Each coil of a dry-type reactor has three layers of flat copper wire, wound one round the other. They lie close together along the coil's two straight sides and spread apart at its ends. This part holds the three layers together at one place on a straight side; each coil has four.

- The bundle there is 14.9 mm thick and 111.5 mm high, with edges rounded to 1.2 mm.
- Measured from the coil's middle, the turns lie level and straight only from 12 to 31 mm. Nearer the middle they slope; further out the layers part.
- At two of the four places a lead leaves the bundle at the 31 mm end. Its terminal, 114 mm further out, may be pulled up or down with 50 N.
- It may add 0.5 mm at most to each face, since the next coil and the core are close.
- The wire reaches 170 °C. The finished unit is dipped in varnish and baked.
- Coils are made by hand at a bench, and 14,400 of these parts are needed a year.

A closed loop has to go through the coil's eye and lie tight on the bundle, so it is wound in place from glass tape. That needs only hands and a roll of tape. The glass stands 170 °C, and the varnish later bonds its turns to each other and to the wire.

The band is 19 mm wide, the whole of the level stretch. A wider one would ride up on the sloping turns or hang over the point where the layers part.

It is 0.3 mm thick, which makes the bundle 15.5 x 112.1 mm and stays inside the 0.5 mm allowed. The worst load is the lead prising the bundle open. If it pivots at the band's far edge, the two runs of tape stretch most beside the lead. There they see 3 × 50 N × 133 mm / (2 × 0.3 × 19² mm³) = 92 MPa, a modest stress for varnished glass tape. The corners follow the wire's rounded edges, with a 1.5 mm radius outside, so the tape is not creased.

The model, in FreeCAD:

```python
"""Binding. Tape through the coil's eye and round its three layers.

Drawn about its own middle, which lies 21.5 mm along the straight side (y) from the coil's middle.
"""

import FreeCAD as App
import Part
from FreeCAD import Vector

TURNS = 13  # along each straight side; one fewer crosses the end where the leads are
TURN = 8.5  # room for one enamelled turn
LAYER = 4.7  # the turns of a layer are drawn as one solid
WIRE_EDGE = 1.2
TAPE_T = 0.4
BINDING_T = 0.3
BINDING_WIDTH = 19
BUILD = 3 * LAYER + 2 * TAPE_T
LEAD_LIFT = 1  # room for the tape round a lead, where it passes over that end
SIDE_HEIGHT = TURNS * TURN + LEAD_LIFT


def rounded_block(width, height, radius):
    """A centred block, BINDING_WIDTH deep, with its edges along y rounded."""
    corner = Vector(-width / 2, -BINDING_WIDTH / 2, -height / 2)
    block = Part.makeBox(width, BINDING_WIDTH, height, corner)
    edges = [e for e in block.Edges if e.BoundBox.YLength > BINDING_WIDTH / 2]
    return block.makeFillet(radius, edges)


outer = rounded_block(BUILD + 2 * BINDING_T, SIDE_HEIGHT + 2 * BINDING_T, WIRE_EDGE + BINDING_T)
inner = rounded_block(BUILD, SIDE_HEIGHT, WIRE_EDGE)

result = outer.cut(inner)
Part.show(result)
```
